Two levelling links keep the head of a surgical light upright as its arm moves. This part joins their front ends to the front knuckle. Distances are from the arm's middle plane.

- Knuckle: 32 mm wide, with a 10 mm cross bore and an open slot 8.4 mm wide in its middle.
- Links: one each side, from 16.5 to 21.5 mm out, with plain bushes of 10 mm bore that turn 35 degrees each way.
- The arm's side plates have their inner faces 22 mm out.
- It goes in last, from one side, through a 13 mm hole in a side plate. It passes that hole again in use, and must not come out.
- After fitting, only the slot can be reached, from above.
- Load: up to 800 N from each link.
- One per lamp, 600 a year.

The pin has to slide in by hand and then be locked from the middle, since the slot is the only place a tool can reach. I turn it from C45 to 9.97 mm, a slip fit in the 10 mm bores, and zinc plate it.

At 43 mm long it covers both links fully and leaves 0.5 mm to each side plate. Chamfers of 0.5 mm lead it through the bushes.

Two grooves, 8 mm in diameter and 1.05 mm wide, lie 3.5 mm either side of the middle. They take standard 1 mm E-clips inside the slot, one against each wall with 0.2 mm of play, so the pin is held both ways.

Each link pulls 3 mm outside the knuckle's face: 800 × 3 = 2.4 Nm on a 10 mm section, about 24 MPa. Both links pull the same way, so that moment runs on through the middle, and the 8 mm grooves carry it too, at about 48 MPa. If the knuckle bears evenly along its walls, the lever grows to 8.9 mm and the moment to 7.1 Nm, about 142 MPa in the grooves. C45 yields at 300 MPa or more, so they are still strong enough.

The model, in FreeCAD:

```python
"""Front link pin. It passes the access hole, so two E-clips keep it in the knuckle."""

import FreeCAD as App
import Part
from FreeCAD import Vector

LINK_PIN = 10
LINK_PIN_L = 43
LINK_PLAY = 0.03
E_GROOVE = (8, 1.05)
E_CLIP_Y = 3.5


def make_link_pin():
    """The plain pin, a slip fit, before its grooves are cut."""
    body = Part.makeCylinder(
        (LINK_PIN - LINK_PLAY) / 2, LINK_PIN_L, Vector(0, 0, -LINK_PIN_L / 2)
    )
    rims = [e for e in body.Edges if isinstance(e.Curve, Part.Circle)]
    return body.makeChamfer(0.5, rims)


def make_ring(bore, d, high):
    return Part.makeCylinder(d / 2, high).cut(Part.makeCylinder(bore / 2, high))


pin = make_link_pin()
for y in (-E_CLIP_Y, E_CLIP_Y):
    ring = make_ring(E_GROOVE[0], LINK_PIN, E_GROOVE[1])
    pin = pin.cut(ring.translated(Vector(0, 0, y - E_GROOVE[1] / 2)))

result = pin
Part.show(result)
```
